A robot holds a number-plate lamp on a sloping plate ahead of its tool flange. Each end of that plate needs a bracket; this one is for the left end.

Positions are (forward, up) in mm from the centre of the flange face.

- Back plate, 15 thick, from 40 to 55 forward. Its end face has M4 threads at (47.5, −15) and (47.5, 42).
- Lamp plate, 3 thick and 64 long. It starts at (99, −12), rises forward at 35°, and lies against the bracket from below.
- It is screwed on with two M3, 7 and 19 mm up the slope, 3 mm in from the bracket's outer face.
- Nothing may stand out sideways: the holder passes close to a target.
- Lamps are pushed in from above with 9 N and pulled out upward with 15 N, 35 mm up the slope and midway between the two brackets.
- The light is being measured, so no bright surfaces.
- Fifty a year.

The forces are a few newtons, so the screws decide the thickness. The lamp plate's M3 screws go into the bracket's sloping edge. In 6 mm of sheet they leave 1.5 mm on each side, and I would not go below that.

The bracket is one flat piece of 5052-H32 cut by laser. A tall foot covers the end of the back plate, and an arm runs forward and ends in an edge at 35°. That edge is 42 mm long and backs the lamp plate past the middle of the lamp when one is pulled out. Pushing a lamp in presses the plate away from the edge, and the M3 screws hold it. Either way the plate also bends between the brackets and pries at the screws, which sit 3 mm from the sides of the edge and 164 mm from those of the other bracket. With the plate's ends held rigid, the pull of 15 N puts at most 15 × 164 / 8 / 3 = 103 N on a bracket's two screws, and the push less; one M3 thread in this sheet holds over 1,000 N.

Two M4 screws, 57 mm apart, hold the foot. Their heads are countersunk in the outer face, so nothing stands out. The two edge threads are 6.5 mm deep and are cut in a jig, square to the slope. Black anodising keeps the bracket out of the measurement.

The model, in FreeCAD:

```python
"""Left gusset. x runs forward from a point 70 mm behind the centre of the flange face, and y runs up from it.
z runs from the middle of the sheet toward the other bracket, so the outer face lies at z = -3."""

import math
import FreeCAD as App
import Part
from FreeCAD import Vector


def polar(radius, angle, about=(0, 0)):
    return about[0] + radius * math.cos(math.radians(angle)), about[1] + radius * math.sin(math.radians(angle))


def grid(us, vs):
    return [(u, v) for u in us for v in vs]


def both(size):
    return -size, size


PITCH = {2.5: 0.45, 3: 0.5, 4: 0.7, 5: 0.8, 6: 1, 8: 1.25, 10: 1.5, 12: 1.75, 20: 1.5}
TAP_DRILL = {2.5: 2.05, 3: 2.5, 4: 3.3, 5: 4.2, 6: 5, 8: 6.8, 10: 8.5, 12: 10.2, 20: 18.5}
CLEARANCE = {2.5: 2.9, 3: 3.4, 4: 4.5, 5: 5.5, 6: 6.6, 8: 9}
SUNK_HEAD = {3: 6.72, 4: 8.96, 5: 11.2, 6: 13.44}  # ISO 10642
HOLDER_HALF, GUSSET_THICK = 85, 6
HOLDER_BACK = 110
HOLDER_FRONT = 125
LAMP_SLOPE = 35
LAMP_FOOT = (169, -12)
GUSSET = [(101, -35), (128, -35), (152, -14), (LAMP_FOOT[0], -14), LAMP_FOOT, polar(42, LAMP_SLOPE, LAMP_FOOT), (151, 11), (HOLDER_FRONT, 49), (HOLDER_FRONT, 58), (101, 58)]
GUSSET_SCREWS = grid([(HOLDER_BACK + HOLDER_FRONT) / 2], (-15, 42))
LAMP_PLATE_SCREWS = grid((7, 19), both(HOLDER_HALF - GUSSET_THICK / 2))


def drilled(d, floor):
    """The drill that goes before a tap: its diameter and the level where its full diameter ends."""
    return TAP_DRILL[d], floor + 2 * PITCH[d]


def tapped(about, way, d, floor):
    """The solids that a tapped hole takes away."""
    drill, end = drilled(d, floor)
    return [
        Part.makeCylinder(d / 2, floor, about, way),
        Part.makeCylinder(drill / 2, end, about, way),
        Part.makeCone(drill / 2, 0, drill / 2 * math.tan(math.radians(20)), about + way * end, way),
    ]


outer = -1

points = [Vector(x, y, -GUSSET_THICK / 2) for x, y in GUSSET]
piece = Part.Face(Part.makePolygon(points + points[:1])).extrude(Vector(0, 0, GUSSET_THICK))

inward = Vector(0, 0, -outer)
head = SUNK_HEAD[4] / 2
for x, y in GUSSET_SCREWS:
    about = Vector(x, y, outer * GUSSET_THICK / 2)
    piece = piece.cut(Part.makeCylinder(CLEARANCE[4] / 2, GUSSET_THICK, about, inward))
    piece = piece.cut(Part.makeCone(head, 0, head / math.tan(math.radians(90 / 2)), about, inward))

# lamp plate threads
way = Vector(*polar(1, LAMP_SLOPE + 90), 0)
for u, v in LAMP_PLATE_SCREWS[::2]:
    for tool in tapped(Vector(*polar(u, LAMP_SLOPE, LAMP_FOOT), 0), way, 3, 6.5):
        piece = piece.cut(tool)

result = piece
Part.show(result)
```
